We need a seal between a removable hull plate and the hull of a cave robot. It must keep water out at 1 m depth and survive repeated opening. There are two such plates on a robot, so 10 seals a year.

The plate has a groove 5 mm wide and 2.3 mm deep. Its centreline is a rectangle of 224 x 463 mm with 12 mm corner radii. Metal meets metal on both sides of the groove when the screws are tight; these are M4, at most 116 mm apart along the sides. The face opposite is made of four pieces, and where they meet it may step by up to 0.2 mm. Water presses from outside the rectangle. The seal must stay in the groove while the plate is off, and the air is wet, with mud.

A moulded ring would need a tool, which ten a year will not repay. I cut the gasket in one unbroken piece from 3 mm EPDM sheet, a rubber that stands water and weather. One piece leaves no joint to leak.

The groove's depth leaves 0.7 mm of squeeze, 23 percent. Where the opposite face steps back by 0.2 mm, 0.5 mm is still left; a 2.5 mm sheet would have nothing there.

The ring is 3 mm wide in a 5 mm groove. Its section of 9 mm² has 11.5 mm² to spread into, so the plate can close metal to metal.

I draw it against the groove's inner wall, on a centreline of 222 x 461 mm. Water pushes it that way in any case, so it starts where it will end up and does not stretch or roll. Contact adhesive on the groove's floor holds it while the plate is off.

The model, in build123d:

```python
"""Hatch gasket. It lies against its groove's inner wall, where the water presses it."""

from build123d import *

GASKET_T = 2
HATCH_SEAL = (224, 463, 12)
HATCH_GASKET = 3
HATCH_GROOVE_W = 5


def oblong_band(line, width):
    """A band of the given width, centred on a rounded rectangle (two sides and corner radius)."""
    across, along, radius = line
    with BuildSketch() as band:
        RectangleRounded(across + width, along + width, radius + width / 2)
        RectangleRounded(across - width, along - width, radius - width / 2, mode=Mode.SUBTRACT)
    return band.sketch


def gasket(band, thickness=GASKET_T):
    with BuildPart() as part:
        extrude(band, amount=thickness)
    return part.part


(across, along, radius), spare = HATCH_SEAL, HATCH_GROOVE_W - HATCH_GASKET

result = gasket(oblong_band((across - spare, along - spare, radius - spare / 2), HATCH_GASKET), HATCH_GASKET)
```
